- One of two folding blades on a drone's rotor that turns clockwise seen from above.
- Datum: the upright fold bolt, 35 mm from the rotor's axis.
- Root: a bonded metal bush, 15 mm across and 14 mm long, takes the bolt. The fork is 15.6 mm high inside, of which washers and a spring use 1.6 mm. The fork's solid back lies 14 mm behind the bolt, and the root must turn past it.
- Propeller diameter at most 950 mm, for the neighbouring rotor's sake.
- Two blades give 171 N at 3,750 rpm for no more than 8 N m.
- Rain, sun, grit; sold as a spare. 400 a year.

Pull governs the eye, and lift the neck. A blade of about 90 g, centred 187 mm from the rotor's axis, pulls 0.09 x 0.187 x 393² = 2.6 kN. The eye is 24 mm wide and 14 mm thick round a 15.1 mm bore: 2,600 / (8.9 x 14) = 21 MPa on average, and about 48 at the bore's edge. Its 12 mm radius turns clear of the fork's back.

In the slotted neck, pull gives only 2,600 / 252 mm² = 10 MPa. Lift adds more: 171 / 2 = 86 N, centred some 230 mm farther out, bends the neck with 20 N m. Over a section modulus of about 577 mm³ that is 35 MPa at the underside, 45 in all. Moist glass-filled nylon breaks at about 100 MPa, so it carries both eye and neck, with a factor of two.

The tip lies 394 mm from the bolt, for an 858 mm propeller. The chord is widest, 77 mm, about 100 mm out. Twist falls from 20 degrees there to 7 at the tip, as the blade's speed rises.

Moulding repeats this shape for every spare. A solid neck would cool slowly and sink, so three slots, open below, leave 4 mm ribs along the pull under a 3.5 mm roof. Slots and blunt edges have draft, and everything opens in two halves.

The part in build123d (millimetres):

```python
"""Left blade."""

import math
from functools import cache
from build123d import *

ROOT_R = 12
ROOT_T = 14
NECK = 24
BLADE_BORE = 15
BLADE_DRAFT = 0.02
BLADE_ROOF, BLADE_RIB, CORE_END = 3.5, 4, (64, 22, -28)  # the neck has ribs along its pull, four and then seven
BLADE = [(NECK, ROOT_R, -ROOT_R, ROOT_T, ROOT_T, 0), (34, 13, -14, 12.4, 9.6, 4), (48, 17, -23, 9.4, 4.6, 13), (70, 24, -41, 4.7, 1.3, 20), (95, 27, -50, 4.3, 1, 20), (118, 27, -50, 4.2, 1, 18),
         (140, 26, -47, 4.2, 1, 15.5), (205, 22, -38, 3.8, 1, 12), (280, 17, -29, 3.2, 1, 9.5), (345, 11, -22, 2.6, 1, 8), (378, 5, -17, 2, 1, 7.5), (394, -3, -12, 1.5, 1, 7)]
Z = Vector(0, 0, 1)
LOW = (Align.CENTER, Align.CENTER, Align.MIN)
CUT, KEEP = Mode.SUBTRACT, Mode.INTERSECT


def outline(points, mode=Mode.ADD):
    """A polygon in the open sketch; a third number rounds that corner."""
    ends, arcs = [], []
    for before, point, after in zip(points[-1:] + points, points, points[1:] + points[:1]):
        corner, radius = Vector(*point[:2]), point[2] if len(point) > 2 else 0
        a, b = (Vector(*before[:2]) - corner).normalized(), (Vector(*after[:2]) - corner).normalized()
        half = math.acos(a.dot(b)) / 2
        ends.append((corner + a * (radius / math.tan(half)), corner + b * (radius / math.tan(half))))
        if radius:
            arcs.append(Edge.make_three_point_arc(ends[-1][0], corner + (a + b).normalized() * (radius / math.sin(half) - radius), ends[-1][1]))
    lines = [Edge.make_line(p[1], q[0]) for p, q in zip(ends, ends[1:] + ends[:1]) if (p[1] - q[0]).length > 1e-6]
    face = Face(Wire(lines + arcs))
    add(face if face.normal_at().Z > 0 else -face, mode=mode)


def holes(spots, along, d, depth):
    with Locations(*[Plane(spot, z_dir=along) for spot in spots]):
        Cylinder(d / 2, depth, align=LOW, mode=CUT)


def blade_point(u, side, x, lead, trail, thick, edge, twist):
    """A point so far along the chord, on the back (side 1), the camber line (0) or the face (-1)."""
    chord, lean = lead - trail, BLADE_DRAFT * edge / 2 * abs(side)
    y, camber, swell = lead - lean - u * (chord - 2 * lean), 0.04 * chord * min(twist / 7, 1), 2.6 * math.sqrt(u) * (1 - u)
    return Vector(x, y, y * math.tan(math.radians(twist)) + camber * (4 * u * (1 - u) - 0.8) + side * (edge + (thick - edge) * swell) / 2)


def blade_section(*row):
    """A cambered section; its blunt edges are drafted from the parting line."""
    shares, edges = [0, 0.06, 0.18, 0.36, 0.58, 0.8, 1], []
    for side in (1, -1):
        run = shares[::side]
        skin = [blade_point(u, side, *row) for u in run]
        edges += [Edge.make_line(blade_point(run[0], 0, *row), skin[0]), Edge.make_spline(skin, parameters=[abs(u - run[0]) for u in run]), Edge.make_line(skin[-1], blade_point(run[-1], 0, *row))]
    return Wire(edges)


@cache
def blade_skin():
    """Origin on the bolt, for a rotor that turns anticlockwise from above."""
    with BuildPart() as piece:
        with BuildSketch():
            Circle(ROOT_R)
            with Locations((NECK / 2, 0)):
                Rectangle(NECK, 2 * ROOT_R)
            with Locations((NECK + 1, 0)):
                Rectangle(2, 2 * ROOT_R)
        extrude(amount=ROOT_T / 2, both=True, taper=math.degrees(math.atan(BLADE_DRAFT)))
        split(bisect_by=Plane.YZ.offset(NECK), keep=Keep.BOTTOM)
        add(Solid.make_loft([blade_section(*row) for row in BLADE]))
    return piece.part


@cache
def blade_slots():
    """Three slots fan out from behind the bush, fork, and run out where the blade is thin; the eye itself is solid."""
    stations = [(0, ROOT_R, -ROOT_R), *[row[:3] for row in BLADE[:3]], CORE_END]
    with BuildPart() as cores:
        with BuildSketch(Plane.XY.offset(-ROOT_T)):
            for k in range(3):
                edges = [(x, trail + BLADE_RIB + k * (lead - trail - BLADE_RIB) / 3, (lead - trail - 4 * BLADE_RIB) / 3) for x, lead, trail in stations]
                outline([(x, y) for x, y, _ in edges] + [(x, y + width) for x, y, width in reversed(edges)])
                (x0, y0), (x1, y1) = [(x, y + width / 2) for x, y, width in edges[-2:]]
                half = BLADE_RIB / 2
                outline([(x0 - 8, y0 - (y1 - y0) * 8 / (x1 - x0), 0.5), (x0, y0 - half), (x1, y1 - half), (x1, y1 + half), (x0, y0 + half)], CUT)
            Circle(BLADE_BORE / 2 + 1.6, mode=CUT)
            Rectangle(12, 2 * ROOT_R, mode=CUT)
        extrude(amount=ROOT_T + 8, taper=0.5)
        add(blade_skin().moved(Pos(0, 0, -BLADE_ROOF)), mode=KEEP)
    return cores.part


@cache
def make_right_blade():
    """At full speed it pulls with 2.6 kN: 21 MPa across the eye, 48 at its bore, and 35 to 45 in the neck with the thrust's bending."""
    with BuildPart() as piece:
        add(blade_skin())
        add(blade_slots(), mode=CUT)
        holes([(0, 0, -ROOT_T)], Z, BLADE_BORE + 0.1, 2 * ROOT_T)
    return piece.part


@cache
def make_left_blade():
    with BuildPart() as piece:
        add(make_right_blade())
        mirror(about=Plane.XZ, mode=Mode.REPLACE)
    return piece.part


result = make_left_blade()
```
